Design the bearing that carries one end of a gripper's pivot shaft in a zinc wall. The shaft is 8.96 mm h6, hardened, and swings 90° and back for 10 million greased cycles with up to 120 N on the bearing; at rest the bearing must stand 270 N across and 190 N along the shaft, outward. Measured from the wall's inner face, an 11 mm H7 hole with a 0.3 mm chamfer runs out through 2.85 mm of wall, a cover slides past 2.95 mm outside, and a turning pinion's flat end lies 0.83 mm inside. A round seat 13.4 mm across is free on that inner face, and the bearing can be fitted only from there. We need 20,000 a year.

Grey iron suits a greased, slow swing against a hardened shaft, because its graphite helps to lubricate. The bush is turned from continuously cast bar, with bore, sleeve and flange cut in one set-up so that they run true.

The 9 mm bore leaves 0.04 mm of play. Less its chamfers it carries over 3.1 mm, so 270 N gives 270 / (8.96 × 3.1) = 9.7 MPa at rest, and 120 N gives 4.3 MPa in motion. The sleeve is 11.03 mm, a 0.03 mm press, and 2.9 mm long, which stays inside the cover's path.

A flange of 13 by 0.8 mm sits on the inner face. The outward load pushes it onto its seat, at about 7 MPa, and the pinion stops it from coming back out. The flange's running face is bevelled outside the sleeve's diameter. That leads the pinion in and keeps its thrust over the sleeve.

CAD program (build123d, mm):

```python
"""Bush."""

from functools import cache
from build123d import *

EDGE_BREAK = 0.3
BUSH_D = 11
BUSH_PRESS = 0.03
BUSH_BORE = 9  # the pressing mandrel burnishes it back to size
BUSH_L = 2.9
BUSH_FLANGE_D = 13
BUSH_FLANGE_T = 0.8


@cache
def make_bush():
    """The flange stands on z = 0, the sleeve hangs below it. The flange's bevel leads the pinion in, and keeps its thrust over the sleeve."""
    bore, sleeve, rim, c = BUSH_BORE / 2, (BUSH_D + BUSH_PRESS) / 2, BUSH_FLANGE_D / 2, EDGE_BREAK
    with BuildPart() as part:
        with BuildSketch(Plane.XZ):
            Polygon((bore, c - BUSH_L), (bore + c, -BUSH_L), (sleeve - c / 2, -BUSH_L), (sleeve, c - BUSH_L), (sleeve, 0),
                    (rim, 0), (rim, BUSH_FLANGE_T - c), (sleeve, BUSH_FLANGE_T), (bore + c, BUSH_FLANGE_T), (bore, BUSH_FLANGE_T - c), align=None)
        revolve(axis=Axis.Z)
    return part.part


result = make_bush()
```
